Three small stops are needed inside a hinged steel cover, all of one design: 900 a year for 300 products. They are fixed to the inner face of the cover's upright wall. Measure from that face and from the wall's lower edge.

Two of them press on rubber buffers when the cover is latched. Each buffer is 12 mm across, its axis 7.5 mm from the wall, and pushes up with 100 N. The pressing face must be 5.2 mm above the lower edge.

The third presses the plunger of a limit switch, 5 mm thick with a rounded end, 12.5 mm from the wall, with a few newtons. Its face must be 9.5 mm above the edge.

Screw heads on the same wall leave 25 mm of width for each stop. Upward there are 60 mm free. Hands reach past here when the cover is open.

Both jobs need a flat face that stands out from a wall, so an angle serves: 1.5 mm DC01, laser cut, bent once and welded to the wall. One shape fits all three places, because the welding jig sets the height.

The tongue reaches 20.5 mm from the wall. That is 8 mm past the switch's axis, so a cover that sits a little off still hits the plunger, and most of the 12 mm buffer lies under flat sheet.

At 20 mm wide, the tongue carries the buffer's 100 N on a lever of 6 mm from the upright: 600 N mm / 7.5 mm³ = 80 MPa, which mild sheet bears. The upright rises 22 mm along the wall, away from the buffer, and gives length for the weld.

The tongue's free corners are rounded to R3 and the piece is tumbled, since hands pass it.

The part in build123d (millimetres):

```python
"""Striker. Welded inside the band, the cover's upright wall; presses the cover switch or a buffer.
x = 0 is the wall's inner face; z = 0 is the pressing face, which the jig sets 9.5 or 5.2 mm above the wall's lower edge."""

from build123d import *

WIDTH = 410
SIDE = WIDTH / 2
SHEET, PLATE, BASE_T = 1.5, 3, 4
FOOT_H = 8
FLOOR = FOOT_H + BASE_T
LEDGE = 183
SET_BACK = 10  # of the band, behind tub and lid
BAND_SIDE = SIDE - SET_BACK
BED_T = 3
RAIL_Z = FLOOR + BED_T
CARRIAGE_H = 16
CARRIAGE_Y = -61
SADDLE_Z, SADDLE_W, SADDLE_T, SADDLE_REAR = RAIL_Z + CARRIAGE_H, 70, 7, 37
POST_Y = CARRIAGE_Y + SADDLE_REAR  # its rear face
SWITCH_NECK = 10
SWITCH_TRAVEL = 2.5
ROLLER_OUT = 12
HEAD_SWITCH = (SADDLE_W / 2 - SWITCH_TRAVEL + ROLLER_OUT + SWITCH_NECK, POST_Y + 3, SADDLE_Z + SADDLE_T / 2)
SWITCH_UP = HEAD_SWITCH[2] - FLOOR
COVER_SWITCH = (SIDE - SHEET - SWITCH_UP, -55, LEDGE - PLATE - 2)


def folded(points, t):
    """The section of a bent sheet whose middle runs through the points; the inside radius is one thickness."""
    points = [Vector(p) for p in points]
    ways = [(b - a).normalized() for a, b in zip(points, points[1:])]
    lefts = [Vector(-w.Y, w.X) for w in ways]
    mitres = [lefts[0], *((a + b) / (1 + a.dot(b)) for a, b in zip(lefts, lefts[1:])), lefts[-1]]
    skins = {side: [p + m * side * t / 2 for p, m in zip(points, mitres)] for side in (1, -1)}
    with BuildSketch() as section:
        Polygon(*skins[-1], *reversed(skins[1]), align=None)
        for side, skin in skins.items():
            for corner, a, b in zip(skin[1:], ways, ways[1:]):
                fillet(section.vertices().sort_by_distance(corner)[0], t if side * a.cross(b).Z > 0 else 2 * t)
    return section.sketch


reach = BAND_SIDE - SHEET - COVER_SWITCH[0] + 8
with BuildPart() as part:
    extrude(Plane.XZ * folded([(-reach, SHEET / 2), (-SHEET / 2, SHEET / 2), (-SHEET / 2, 22)], SHEET), 10, both=True)
    fillet(part.edges().filter_by(Axis.Z).group_by(Axis.X)[0], 3)

result = part.part
```
